- Holds the cast housing of a camera head to its base plate while the head is built, tested and carried. In service, four larger bolts clamp both.
- Datum: the housing flange's upper face. The flange is 8 mm thick and has a 5.5 mm hole.
- Below it: an aluminium plate, 9.53 mm thick, tapped M5 right through.
- Beside the hole, the housing's wall begins 11 mm from the axis, and the flange's edge is 9.7 mm away.
- Load: the head weighs up to 15 kg and may hang from two of these.
- Outdoors in rain, for years.
- 120 a year.

At 150 N for the whole head, each screw carries 75 N, about 5 MPa in an M5 thread. Strength decides nothing here; corrosion and fit do. A standard stainless button-head screw to ISO 7380, cold-headed and bought in, does the job, if it is set with removable threadlocker. Left dry, the wet stainless steel would corrode the aluminium thread around it; the threadlocker fills the thread and keeps the rain out. Making 120 a year in the shop would gain nothing.

The length is 16 mm. After the 8 mm flange, 8 mm stands in the aluminium. That is 1.6 diameters, and the tip stays 1.5 mm inside the plate's lower face.

The head is 9.5 mm across and 2.75 mm high. It clears the wall by about 6 mm and the flange's edge by about 5 mm. A hexagon socket lets a straight key reach it from above, close beside the wall.

CAD program (CadQuery, mm):

```python
"""Pedestal screw."""

import math
import cadquery as cq

# ISO7380 M5x16
d, length = 5, 16
BUTTON_HEAD = 9.5
KEY_FLATS = 0.62 * d

r = BUTTON_HEAD / 2

screw = (
    cq.Workplane("XZ")
    .polyline([
        (0, 0.55 * d),
        (0.45 * r, 0.55 * d),
        (0.72 * r, 0.4 * d),
        (0.9 * r, 0.22 * d),
        (r, 0.08 * d),
        (r, 0),
        (d / 2, 0),
        (d / 2, -length),
        (0, -length),
    ])
    .close()
    .revolve(360, (0, 0), (0, 1))
    .faces("<Z")
    .edges()
    .chamfer(min(0.12 * d, 0.6))
)

socket = (
    cq.Workplane("XY", origin=(0, 0, 0.2 * d))
    .polygon(6, KEY_FLATS / math.cos(math.pi / 6))
    .extrude(0.8 * d)
)

result = screw.cut(socket)
```
